At the end of a robot's welding torch a nozzle guides shielding gas round the arc, and the operator changes it by hand when spatter has built up. It screws on an insulating sleeve with a 20 mm shoulder and a male M17 × 1 thread from 2 to 18 mm beyond that shoulder. Inside it, gas leaves three small holes at 21, a tip holder of 8.5 mm reaches to 32, and an 8 mm contact tip narrows and ends at 58. It faces arc heat and spatter, must be no thicker than 22 mm so that the torch reaches into corners, and is needed 500 times a year for new robots.

Arc heat decides the material. Copper carries it away from the rim quickly, and spatter sticks to it less than to steel. The nozzle is turned from bar, tapped and blackened.

It is 60 mm long, so its rim stands 2 mm past the contact tip: the gas covers the tip while the wire stays in view. The bore is 16, which leaves about 4 mm of clear ring round the holder and tip for gas, and room for some spatter before it bridges across.

The outside is 20, flush with the sleeve's shoulder. Over the last 18 mm it tapers to 18 for access to corners, which leaves a 1 mm wall at the rim and 2 mm where the taper begins.

The M17 × 1 thread runs 20 mm deep, past the end of the sleeve's thread, so the nozzle seats on the shoulder and not on the thread's run-out.

The model, in build123d:

```python
"""Gas nozzle, with z rising toward its rim. The sleeve's shoulder, on which it seats, is at z = 6."""

from typing import NamedTuple
from build123d import *

NOZZLE_D = 20
NOZZLE_LENGTH = 60


def turned(profile, at=Location(), mode=Mode.ADD):
    """A closed profile of (diameter, z), revolved about the z axis of a place."""
    face = Face(Wire.make_polygon([(d / 2, 0, z) for d, z in profile]))
    return add(at * Solid.revolve(face, 360, Axis.Z), mode=mode)


def machine(*features):
    for feature in features:
        add(feature.cutters(), mode=Mode.SUBTRACT)


class Round(NamedTuple):
    """A turned blank about z: its outside and its bore as (diameter, z), rising in z, and what is drilled in it."""
    outer: list
    inner: list
    cuts: list = []


def blank(shape):
    turned(shape.outer + shape.inner[::-1])


HOLDER_COLLAR = 3
SLEEVE_THREAD = (17, 1)
SLEEVE_END = 24
NOZZLE_FOOT = HOLDER_COLLAR + 3
NOZZLE_END, NOZZLE_BORE, NOZZLE_THREAD_END = NOZZLE_FOOT + NOZZLE_LENGTH, SLEEVE_THREAD[0] - SLEEVE_THREAD[1], SLEEVE_END + 2
GAS_NOZZLE = Round([(NOZZLE_D, NOZZLE_FOOT), (NOZZLE_D, NOZZLE_END - 18), (NOZZLE_D - 2, NOZZLE_END)],
                   [(SLEEVE_THREAD[0], NOZZLE_FOOT), (SLEEVE_THREAD[0], NOZZLE_THREAD_END), (NOZZLE_BORE, NOZZLE_THREAD_END), (NOZZLE_BORE, NOZZLE_END)])
shape = GAS_NOZZLE

with BuildPart() as piece:
    blank(shape)
    machine(*shape.cuts)

result = piece.part
```
